- One side of the rocking cradle that presses a trolley's drive wheel up against its rail.
- Datum: drive axle; x along the rail, z up, in mm. The inner face is fixed.
- Axle bearing 10 × 22 × 6, fitted from inside, loaded with about 400 N by wheel and belt.
- Cradle pivot: 12 mm bush at (−64, −22). The cradle rocks about it by up to 5° from the place given here, wheel downward.
- Spring bar: two M4 screws at (46.5, −34) and (57.5, −34), 80 N.
- Gearmotor on the inner face at (−38, −68): pilot 26, four M4 on a 36 square. Its belt to the axle needs tensioning.
- Pulleys start 10.5 outside the inner face. A belt guard, rim radius 28.5 about the axle, needs its open side closed and M3 threads at (−38, −14) and (25, −20).
- Room: x from −82 to 82, but at each end a clip's screw head stands in, to x = −78.8 and 78.8, at z = −47. Floor at z = −110; from x = −64 to 64 a flange lies on it, up to z = −102. Behind x = −74 a driver unit rises to z = −88.
- 100 a year.

Bearing, pivot and motor must keep their distances from one another, so I want them all in one plate. Milled 6061 gives a true bearing seat, and at 100 a year it needs no tool.

The pulleys leave 10.5 mm. I take 8 mm of plate, and the motor's button heads, 2.2 mm high, still pass under the belt. The bearing sits in a 6 mm deep seat bored to 21.995 mm. An 18 mm hole behind it leaves a 2 mm shoulder for the outer ring and clears the inner one.

The motor's pilot and its four screws have slots that point at the axle, with 1.5 mm of movement each way to tension the belt.

The top edge lies 29 mm above the axle, just over the guard's rim, so the plate closes the guard. Below, the rear edge slants inward from x = −76 to −64. Run straight down, it would hit the driver unit. With the cradle rocked by 5°, the rear edge swings back to x = −78.3, only 0.5 mm from the clip's screw head. Play in the bolted parts could use that up, so I want it checked on the first trolley.

CAD program (CadQuery, mm):

```python
"""Motor cheek. Here z = 0 is the rail's underside, 30 above the drive axle; the inner face is y = 40, the outer one y = 48."""

import math
import cadquery as cq

BOTH = (-1, 1)
BELT_SET = 1.5  # each way, in a motor's slots
LEAD_IN = 0.5
CLEAR = {2.5: 2.9, 3: 3.4, 4: 4.5, 5: 5.5, 6: 6.6, 8: 9, 20: 21}
TYRE_D = 60
DRIVE_AT, CRADLE_AT, TRAVEL_MOTOR_AT = (0, -TYRE_D / 2), (-64, -52), (-38, -98)  # x, z
MOTOR_CHEEK_Y = 40
CRADLE_T = 8
TRAVEL_BOLTS = 18
TRAVEL_PILOT = 26
GUARD_SCREWS = [(-38, -44), (25, -50)]
SPRING_X = 52
SPRING_BAR_Z = (-72, -56)
SPRING_BAR_SCREWS = 5.5
BEARINGS = {"625": (5, 16, 5), "F625": (5, 16, 5), "6900": (10, 22, 6), "6000": (10, 26, 8), "6902": (15, 28, 7), "6002": (15, 32, 9), "F6804": (20, 32, 7)}
SEATS = {"F625": 15.99, "6900": 21.995, "6902": 27.98, "6002": 31.98, "F6804": 31.98}  # N7; K7 for the small 6900, whose inner ring is tight too


def middle(ends):
    return sum(ends) / 2


def square(half, centre=(0, 0)):
    """Four holes on a square."""
    return [(centre[0] + u * half, centre[1] + v * half) for u in BOTH for v in BOTH]


BAR_HOLES = [(SPRING_X + u * SPRING_BAR_SCREWS, middle(SPRING_BAR_Z)) for u in BOTH]


def cradle_cheek(inner, outline):
    """A cheek of the drive cradle; its bearing and bush go in from the inner face."""
    seat, width = SEATS["6900"], BEARINGS["6900"][2]
    return (
        cq.Workplane("XZ", origin=(0, inner, 0))
        .polyline(outline).close().extrude(-CRADLE_T)
        .edges("|Y").fillet(8)
        .pushPoints([DRIVE_AT]).cboreHole(18, seat, width)
        .pushPoints([CRADLE_AT]).hole(12)
        .faces("<Y").edges("%CIRCLE").filter(lambda e: e.IsClosed()).chamfer(LEAD_IN)
        .pushPoints(BAR_HOLES).hole(CLEAR[4])
    )


def cradle_top(z):
    return [(66, -73), (66, -52), (14, z), (-14, z), (-76, -42)]


def motor_slots(cheek, at, toward, pilot, bolts):
    """The motor slides in them, to tension its belt."""
    angle = math.degrees(math.atan2(toward[1] - at[1], toward[0] - at[0]))
    for points, width in (([at], pilot + 0.2), (square(bolts, at), CLEAR[4])):
        cheek = cheek.pushPoints(points).slot2D(2 * BELT_SET + width, width, angle).cutBlind(-CRADLE_T)
    return cheek


cheek = cradle_cheek(MOTOR_CHEEK_Y, [*cradle_top(-1), (-76, -80), (-64, -125), (-10, -125), (6, -73)])  # it closes the belt guard
cheek = motor_slots(cheek, TRAVEL_MOTOR_AT, DRIVE_AT, TRAVEL_PILOT, TRAVEL_BOLTS)
cheek = cheek.pushPoints(GUARD_SCREWS).hole(3)

result = cheek
```
